- Four torch carriages hang on a guide above a beam. This part, under the beam, stops their lower ends from swinging.
- Datums: the beam's flat underside, and the undriven rail's middle for lengths.
- Position across: centred 40 mm ahead of the beam's middle.
- Each carriage has two 19 mm rollers astride it, centres 34.9 mm apart and adjustable. They touch between 19.6 and 30.6 mm below the underside.
- Roller travel: 135 to 3,039 mm. The beam's supports leave room from 53 to 3,123.
- The carriages' foot plates pass 31.6 mm below the underside; nothing may touch them.
- Load: about 180 N sideways from one roller.
- The beam's wall is 6.35 mm and can be tapped.
- 40 a year.

Bright-drawn flat bar has the smooth, parallel sides that rollers need, so S235 bar of 15.9 × 28.6 mm is only sawn and drilled. The width fits between the rollers with 0.04 mm over. The height gives them 9 mm of contact and leaves 3 mm above the passing foot plates.

That 3 mm rules out cap screw heads. M5 countersunk screws come up from below, in 11.4 mm sinks, and thread into the beam.

Seven screws stand at a pitch of 480 mm. A single screw doesn't keep the bar from turning about it, so each pitch is taken as free to turn at both ends: 180 N at mid-pitch bends it by at most 180 × 480³ / (48 × 210,000 × 9,530) = 0.21 mm.

It runs from 70 to 3,110 mm, at least 65 mm past the last roller position at each end. It is oiled, as paint would peel under the rollers.

The model, in build123d:

```python
"""Lower bar."""

from functools import cache
from build123d import *

CLEAR = {3: 3.4, 4: 4.5, 5: 5.5, 6: 6.6, 8: 9, 10: 11, 12: 13.5}
BAR = (15.875, 28.575)
BAR_ENDS = (70, 3110)
BAR_SINK = 11.4
BAR_HOLES = [150 + k * 480 for k in range(7)]
DOWN = Rot(180, 0, 0)


def block(x0, x1, y0, y1, z0, z1, mode=Mode.ADD):
    with Locations(((x0 + x1) / 2, (y0 + y1) / 2, (z0 + z1) / 2)):
        Box(abs(x1 - x0), abs(y1 - y0), abs(z1 - z0), mode=mode)


@cache
def make_lower_bar():
    with BuildPart() as bar:
        block(-BAR[0] / 2, BAR[0] / 2, *BAR_ENDS, -BAR[1], 0)
        with Locations(*[Pos(0, y, -BAR[1]) * DOWN for y in BAR_HOLES]):
            CounterSinkHole(CLEAR[5] / 2, BAR_SINK / 2, counter_sink_angle=90)
    return bar.part


result = make_lower_bar()
```
